- Job: close one side of a folded cooler hood, so that air comes in mainly through the rear screen. It also gives a hand hold for lifting the hood, and on one side carries its gas spring.
- Datum: the machine's tilt pivot; y forward, z up.
- Hood sheet: 2 mm. Its outer line runs through (−665, −30), (−690, −30), (−752, 555), (−650, 582) and (−562, 582), with 2.5 mm inside bend radius. The cheek is welded inside it, flush with its edge.
- The body's side begins at y −556. Below z 70 it runs further back, 1 mm inboard of this part, to a sill at z −35.
- Gas spring: 250 N, fixed by an M8 screw at (−580, 439) through a pad welded to the inner face.
- One part for both sides, 120 a year.
- Chaff, rain and vibration.

The hood's folded line gives four of this part's five sides, so what remains is the front edge, the hand hold and the sheet.

- **Sheet:** 2 mm DC01, laser-cut flat. It matches the hood, so the two weld together without burning the thinner one.
- **Fit:** the outline follows the hood's inner face, bends included. The cheek drops in and holds the folds at their angle during welding.
- **Front edge:** straight down at y −562, which leaves 6 mm to the body's side above z 70; below that it passes outside the body. The bottom edge stays 7 mm above the sill, and the corner between them is rounded 10 mm.
- **Hand hold:** a slot 30 × 95 mm low down near the rear, where four fingers fit and the lever about the top hinge is long. Left square from the laser, its edges could cut the hand that lifts the hood, and so could the front edge and the bottom edge ahead of the hood's lip, which ends at y −665. The flat blank therefore has all its edges broken by 0.3 mm on both faces before it is welded in. This leaves 1.4 mm of the sheet's thickness against the folds, and the weld fills the small groove.
- **Gas spring:** a 9 mm hole for its screw. The pad spreads the 250 N over the thin sheet. Both cheeks have the hole, so one flat blank serves either side.

The part in CadQuery (millimetres):

```python
"""Hood cheek."""

import cadquery as cq

Z = cq.Vector(0, 0, 1)
CLEAR = {3: 3.2, 5: 5.5, 6: 6.6, 8: 9, 10: 11, 12: 13.5, 16: 17.5, 20: 22}
EDGE_BREAK = 0.3  # on the cut edges, for the hand that lifts the hood
BEND_R = {1.5: 2, 2: 2.5, 3: 4, 5: 10}  # inside radius for each sheet thickness
TOP_Z = 582
HOOD_T = 2
HOOD_LINE = [(-665, -30), (-690, -30), (-752, 555), (-650, TOP_Z), (-562, TOP_Z)]
STRUT_TOP = (-580, 439)


def inside_of(line, t):
    """The corners of the far face of a sheet that lies to the right of a line."""
    spots, far = [cq.Vector(*p) for p in line], []
    ways = [(b - a).normalized() for a, b in zip(spots, spots[1:])]
    for spot, a, b in zip(spots, ways[:1] + ways, ways + ways[-1:]):
        other = spot + (a + b).cross(Z) * (t / (1 + a.dot(b)))
        far.append((other.x, other.y))
    return far


def window(u0, u1, v0, v1, r):
    """A cutter for a rounded opening in the cheek."""
    return (
        cq.Workplane("YZ")
        .center((u0 + u1) / 2, (v0 + v1) / 2)
        .rect(u1 - u0, v1 - v0)
        .extrude(HOOD_T, both=True)
        .edges("|X")
        .fillet(r)
    )


def make_hood_cheek():
    inside = inside_of(HOOD_LINE, HOOD_T)
    plate = (
        cq.Workplane("YZ")
        .polyline([(inside[-1][0], inside[0][1]), *inside[1:]])
        .close()
        .extrude(HOOD_T / 2, both=True)
    )
    plate = plate.edges("|X").edges("not >Y").fillet(BEND_R[HOOD_T])
    plate = plate.edges("|X").edges(">Y").edges("<Z").fillet(10)
    plate = plate.cut(window(-680, -650, 0, 95, 14))  # grip
    plate = plate.cut(
        cq.Workplane("YZ").center(*STRUT_TOP).circle(CLEAR[8] / 2).extrude(HOOD_T, both=True)
    )
    return plate.faces("|X").edges().chamfer(EDGE_BREAK)  # the edges of both faces


result = make_hood_cheek()
```
